Design the closing disc of a vacuum butterfly valve; 200 a year.

- Datum: the disc's top face and centre. A shaft flat, 12 wide and 151 long, bears on the top along a line 1 mm beside the centre. Five vented M5 screws on that line, at 30 pitch, centred, enter the disc by 5.1.
- Seal: an FKM O-ring, 3.45 cord, centred 5.1 below the top. It closes on a 150 seat with 10 to 16 percent squeeze and must stay captive while it slides.
- A separate retaining ring, 128 bore and 2 thick, sits flush in the underside. Eight vented M3 screws on a 136 circle hold it and reach 4 past it. Its lip forms the lower edge of the seal's groove, 6.7 below the top, with a 3 mm round hollow behind it, 1.0 deep.
- 1 bar from either side, 1.8 kN in all. Metal must not touch the seat.
- High vacuum, baked at 150 °C. No air may stay trapped behind the seal.

The disc is 304, turned from a plate blank, then drilled, tapped and polished.

Thickness follows from its contents. The upper lip takes 3.6 mm, the groove's mouth 3.1 and the retaining ring's lip 1.8, together 8.5. That also leaves 1.0 mm of metal below the M5 drill holes and 0.9 above the M3 ones, so no hole leaks through if the bottoms are cut flat, as drawn; the point of a common M5 tap drill would add 1.3 mm and come out below. Strength is not the limit: half the load, 0.9 kN at 32 mm from the shaft, is 29 N m. On the full-thickness width less five screw holes that gives about 23 MPa.

The groove's root is 144.1 mm, which leaves the cord 2.95 mm, a squeeze of 14.5 percent. The mouth is narrower than the cord, and 3 mm round hollows behind both lips, 0.3 deep in the disc and 1.0 in the retaining ring, give the rubber room. The rim is 149.6 mm, 0.2 a side under the seat's bore. A 2 mm hole from the top vents the groove.

CAD program (CadQuery, mm):

```python
"""Disc."""

import math
import cadquery as cq

OFFSET = 1  # the shaft lies beside the bore's centre; past 12 degrees the ring touches its seat only next to the shaft
DISC_D, DISC_T = 149.6, 8.5  # thickness
RING_ROOT = 144.1
RING_TOP = 3.6
LIP_R = 0.2
HOLLOW_D, HOLLOW_AT, UNDERCUT = 3, 73.6, 0.3  # behind the upper lip
CLAMP_BORE = 128
CLAMP_T = 2
CLAMP_CIRCLE, CLAMP_SCREWS, CLAMP_TAP, CLAMP_DRILL = 136, 8, 4.8, 5.6  # blind M3
VENT_D, VENT_R, VENT_DEEP = 2, 71.5, 3.8  # the hole goes down into the groove and vents it
DISC_SCREWS = [30 * k for k in range(-2, 3)]
DISC_TAP = 6.3
DISC_DRILL = 7.5
RUN_FIT = 0.06
TAP_DRILL = {3: 2.5, 4: 3.3, 5: 4.2, 6: 5, 8: 6.8}


def on_circle(d, count):
    """Evenly spaced places that straddle the axes."""
    return [(d / 2 * math.cos(a), d / 2 * math.sin(a)) for a in (math.tau * (k + 0.5) / count for k in range(count))]


def tapped(seat, places, m, deep, drilled):
    """Blind tapped holes, down from the seat."""
    thread = seat.pushPoints(places).circle(m / 2).extrude(-deep)
    drill = seat.pushPoints(places).circle(TAP_DRILL[m] / 2).extrude(-drilled)
    return thread.union(drill)


spigot, root, rim, rebate = CLAMP_BORE / 2 - RUN_FIT, RING_ROOT / 2, DISC_D / 2, CLAMP_T - DISC_T
disc = (
    cq.Workplane("XZ")
    .moveTo(0, 0)
    .lineTo(0, -DISC_T)
    .lineTo(spigot, -DISC_T)
    .lineTo(spigot, rebate)
    .lineTo(root - LIP_R, rebate)
    .tangentArcPoint((root, rebate + LIP_R), relative=False)
    .lineTo(root, -RING_TOP)
    .lineTo(rim - LIP_R, -RING_TOP)
    .tangentArcPoint((rim, LIP_R - RING_TOP), relative=False)
    .lineTo(rim, 0)
    .close()
    .revolve(360, (0, 0), (0, 1))
)
hollow = (
    cq.Workplane("XZ")
    .moveTo(HOLLOW_AT, UNDERCUT - RING_TOP - HOLLOW_D / 2)
    .circle(HOLLOW_D / 2)
    .revolve(360, (0, 0), (0, 1))
)
top = cq.Workplane("XY")
clamp_seat = cq.Workplane(cq.Plane(origin=(0, 0, rebate), xDir=(1, 0, 0), normal=(0, 0, -1)))
m5 = tapped(top, [(x, OFFSET) for x in DISC_SCREWS], 5, DISC_TAP, DISC_DRILL)
m3 = tapped(clamp_seat, on_circle(CLAMP_CIRCLE, CLAMP_SCREWS), 3, CLAMP_TAP, CLAMP_DRILL)
vent = cq.Workplane("XY").moveTo(0, VENT_R).circle(VENT_D / 2).extrude(-VENT_DEEP)

result = disc.cut(hollow).cut(m5).cut(m3).cut(vent)
```
